This cross plate closes the front of a vehicle's welded chassis and holds one end of the pivot on which the front axle beam rocks: a stub axle with a 19.95 mm pilot and three M5 screws on a 36 mm circle, on the centre plane 92 mm above the base plate, loaded with 2 kN at 8 mm in front of this plate. The axle's 50 mm flange seats on the rear face. It stands between side walls whose inner faces are 188 mm from the centre and whose tops are 122 mm above the base plate, which has slots of 30.2 x 6.55 mm centred 110 mm either side. A cable harness crosses in front of it, 152 mm above the base plate so as to clear the rocking beam, and reaches out past both walls on push-in ties for 6.5 mm holes; other leads pass through low down, 70 to 165 mm off centre, over push-on edge trims that take 1.5 mm of an opening all round, and other plates are welded on within 50 mm of the centre. 300 a year.

One flat plate can do both jobs, so I cut it from 6.35 mm S235 and weld it in. The pivot seat is reamed to 20 mm with a lead-in on both faces, and three M5 threads surround it. At 2 kN it bears 2,000/(20 x 6.35) = 16 MPa on average. The load acts 11.2 mm from the middle of the plate's thickness and tilts the axle with 22 N m; the two upper screws, 34 mm above the flange's lower edge, hold that with 330 N each, so the plate needs no boss.

The body is as high as the walls, 122 mm. Five ears rise from it to 163 mm and carry the tie holes at 0, 125 and 213 mm off centre. The outer pair lean out over the walls, so the harness is held beyond them without a separate bracket. No gap between ties exceeds 125 mm.

Two windows, from 66 to 170 mm off centre and 54 high, let the low leads through and leave the middle solid for the other plates. Tabs set the plate in the base plate's slots. Reaming and tapping come before welding, with the plate flat.

CAD program (CadQuery, mm):

```python
"""Bulkhead, drawn flat: x runs across from the centre plane, y is height with the base plate's top at y = 28, and the front face is z = 0."""

import cadquery as cq

SIDES = (-1, 1)  # left, right
LEAD_IN = 0.5
WALL_T = 6.35
FLOOR_Z = 28
TAB = 30
TAB_DEPTH = 3
WALL_IN = 188
RIB_TABS = (-110, 110)
WINDOW_R = 10
RIB_WINDOW = (66, 170, 42, 96)
AXLE_D = 20
AXLE_PCD = 36
BEAM_Z = 120
PUSH_HOLE = 6.5
BULKHEAD_TOP, BULKHEAD_TIES, BULKHEAD_TIE_Z, BULKHEAD_EAR = 150, (125, 213), 180, 11  # five ears lead the harness across, above the beam

BULKHEAD_TIE_YS = sorted([0, *(side * y for side in SIDES for y in BULKHEAD_TIES)])


def rounded(points, thickness):
    """A plate through (x, y) or (x, y, corner radius)."""
    plate = cq.Workplane("XY").polyline([p[:2] for p in points]).close().extrude(thickness)
    for radius in sorted({p[2] for p in points if len(p) > 2}):
        corners = [
            plate.edges(cq.selectors.NearestToPointSelector((p[0], p[1], thickness / 2))).val()
            for p in points
            if len(p) > 2 and p[2] == radius
        ]
        plate = plate.newObject(corners).fillet(radius)
    return plate


def mirrored(half):
    return [*half, *[(-p[0], *p[1:]) for p in reversed(half)]]


(inner, outer), half, top = BULKHEAD_TIES, BULKHEAD_EAR, BULKHEAD_TIE_Z + BULKHEAD_EAR
outer_ear = [(WALL_IN, BULKHEAD_TOP + 3, 3), (outer + half, top - 2 * half, 6), (outer + half, top, 6), (outer - half, top, 6), (WALL_IN - 3 * half, BULKHEAD_TOP, 6)]
inner_ear = [(inner + half, BULKHEAD_TOP, 4), (inner + half, top, 6), (inner - half, top, 6), (inner - half, BULKHEAD_TOP, 4)]
part = rounded(mirrored([(WALL_IN, FLOOR_Z), *outer_ear, *inner_ear, (half, BULKHEAD_TOP, 4), (half, top, 6)]), WALL_T)

# Tabs under the standing plate that locate it in the base plate
tabs = (
    cq.Workplane("XY")
    .pushPoints([(u, FLOOR_Z) for u in RIB_TABS])
    .rect(TAB, 2 * TAB_DEPTH)
    .extrude(WALL_T)
)

u0, u1, v0, v1 = RIB_WINDOW
windows = (
    cq.Workplane("XY")
    .pushPoints([(side * (u0 + u1) / 2, (v0 + v1) / 2) for side in SIDES])
    .rect(u1 - u0, v1 - v0)
    .extrude(WALL_T)
    .edges("|Z")
    .fillet(WINDOW_R)
)
part = part.union(tabs).cut(windows)

# Close-fitting axle hole with a lead-in on both faces
part = part.faces(">Z").workplane(origin=(0, BEAM_Z, 0)).hole(AXLE_D)
part = (
    part.faces("<Z or >Z")
    .edges(
        cq.selectors.BoxSelector(
            (-AXLE_D / 2 - 1, BEAM_Z - AXLE_D / 2 - 1, -1),
            (AXLE_D / 2 + 1, BEAM_Z + AXLE_D / 2 + 1, WALL_T + 1),
            boundingbox=True,
        )
    )
    .chamfer(LEAD_IN)
)
part = (
    part.faces(">Z")
    .workplane(origin=(0, BEAM_Z, 0))
    .polarArray(AXLE_PCD / 2, -90, 360, 3)
    .hole(5)
)

part = (
    part.faces(">Z")
    .workplane(origin=(0, 0, 0))
    .pushPoints([(y, BULKHEAD_TIE_Z) for y in BULKHEAD_TIE_YS])
    .hole(PUSH_HOLE)
)

result = part
```
